A small motor fan, exposed to oil mist and coolant splashes at -20 to +50 °C, needs a closure for the rear end of its fixed steel bearing tube, to keep dirt out of the ball bearing inside. Measured inward from the tube's end face, the bore is 22.2 mm with a 0.4 mm chamfer at its mouth, a groove 23.1 mm across runs from 7.5 to 10 mm, and the end of the spinning shaft stands at 18 mm. The tube ends 2 mm below the fan's mounting face, in a hole of 26 mm, and nothing may stand out past that face; the closure goes in by thumb, comes off with a screwdriver when the bearings are changed, carries no other load, and is needed 20,000 times a year.

Thumb fitting and removal with a screwdriver call for a snap fit, so I mould the cap in PA6, which is tough enough to flex and withstands oil.

The 24 mm head stops on the tube's end. It is 1.2 mm thick, so it stays 0.8 mm below the mounting face, and the 1 mm gap round it lets a blade reach its edge.

The plug is 22.1 mm across, 0.1 mm loose in the bore, and 10 mm long, which leaves 8 mm to the shaft. Eight slits divide it into fingers. Their bead is 22.9 mm across, so each finger bends in by 0.35 mm to pass the bore. With its curve, a finger is 1.8 mm deep and bends over 6.7 mm: 1.5 × 1.8 × 0.35 / 6.7² = 2 % strain, which PA6 takes.

The bead's front tapers to guide it in. Its back slopes at 45°, so prying pushes the fingers inward; a square back would lock. Two slides in the mould form the neck under the bead.

The model, in build123d:

```python
"""Rear cap. Pushed in by thumb; the bead's back slopes, so that a screwdriver pries it off."""

from math import radians, tan
from build123d import *

DRAFT = 2
TUBE_CHAMFER = 0.4
ENTRY_D = 22.2
CAP_D, CAP_T, CAP_H, CAP_PLAY = 24, 1.2, 10, 0.1
FINGERS, SLIT_W = 8, 1.5
BEAD = 0.4
BEAD_Z = 7.5


def lean(height, angle=DRAFT):
    return height * tan(radians(angle))


def corner(sketch, x, y):
    return sketch.vertices().sort_by_distance((x, y, 0))[0]


slit = True

r = (ENTRY_D - CAP_PLAY) / 2
bead = [(r, BEAD_Z), (r + BEAD, BEAD_Z + BEAD), (r + BEAD, BEAD_Z + 1), (r - 0.15, CAP_H)]
with BuildPart() as cap:
    with BuildSketch(Plane.XZ) as section:
        Polygon((0, -CAP_T), (CAP_D / 2, -CAP_T), (CAP_D / 2, 0), (r, 0), *bead, (r - CAP_T, CAP_H), (r - CAP_T - lean(CAP_H, 0.75), 0), (0, 0), align=None)
        fillet(corner(section, r - CAP_T, 0), CAP_T / 2)
        fillet(corner(section, r, 0), TUBE_CHAMFER)
    revolve(axis=Axis.Z)
    if slit:
        with BuildSketch(Plane.XY.offset(CAP_T)):
            with PolarLocations(r, FINGERS, 180 / FINGERS):
                Rectangle(4 * CAP_T, SLIT_W)
        extrude(amount=CAP_H, taper=-1, mode=Mode.SUBTRACT)

result = cap.part
```
